Top plate of a heavy caster's fork, under a slewing ring.

- The ring's inner race is 288 mm across and must be centred on the plate. Eight M16 screws on a 230 mm circle come down through it and reach 19 mm beyond.
- The ring's outer race has bolts on a 350 mm circle, in 26 mm counterbores that face down. A socket must get at them from below with the fork in place.
- A single upright leg, 60 mm thick, is welded under the plate along the direction of travel. Its top is 296 mm long and centred on the swivel axis.
- The wheels stand 175 mm behind the axis and carry 80.5 kN.
- The outer race's underside is 9 mm above the inner race's. Make 120 a year.

Access to the outer bolts limits the diameter. Their counterbores begin 162 mm from the axis, so a round plate of 320 mm leaves every one open from below and still covers the 296 mm leg.

The load makes 80.5 × 0.175 = 14.1 kN m of tilt. Eight screws on 230 mm see at most 4 × 14.1/(8 × 0.23) = 31 kN each, well within M16. The plate is 25 mm of S355. A 3 mm recess, 288.2 mm across, centres the race and leaves 22 mm of thread for 19 mm of screw.

The holes are turned 22.5 degrees from the leg's line. The nearest then pass 6 mm beside the leg, so they can be tapped right through.

The disc is laser-cut and welded to the leg first. The recess and threads follow, since such a heavy weld distorts the plate. Four 6.6 mm holes in the rim hold it down for milling.

The model, in CadQuery:

```python
"""Fork plate."""

import math
import cadquery as cq

FIXTURE_D = 6.6  # holes by which wide pieces are screwed down for milling
SPIGOT_FIT = 0.1
FORK_T = 25
FORK_D = 320
RACE_D = 290
RING_PILOT = 3
FORK_PCD = 230
FORK_SCREWS = 8


def circle_of(count, pcd, start=0):
    turns = [math.radians(start + k * 360 / count) for k in range(count)]
    return [(pcd / 2 * math.cos(a), pcd / 2 * math.sin(a)) for a in turns]


FORK_HOLES = circle_of(FORK_SCREWS, FORK_PCD, 180 / FORK_SCREWS)
INNER_RING_D = RACE_D - 2
FORK_FIXTURE = circle_of(4, FORK_D - 16, 45)

plate = cq.Workplane("XY").circle(FORK_D / 2).extrude(FORK_T)
recess = (
    cq.Workplane("XY", origin=(0, 0, FORK_T - RING_PILOT))
    .circle(INNER_RING_D / 2 + SPIGOT_FIT)
    .extrude(RING_PILOT)
)
screws = cq.Workplane("XY").pushPoints(FORK_HOLES).circle(16 / 2).extrude(FORK_T)
fixture = cq.Workplane("XY").pushPoints(FORK_FIXTURE).circle(FIXTURE_D / 2).extrude(FORK_T)

result = plate.cut(recess).cut(screws).cut(fixture)
```
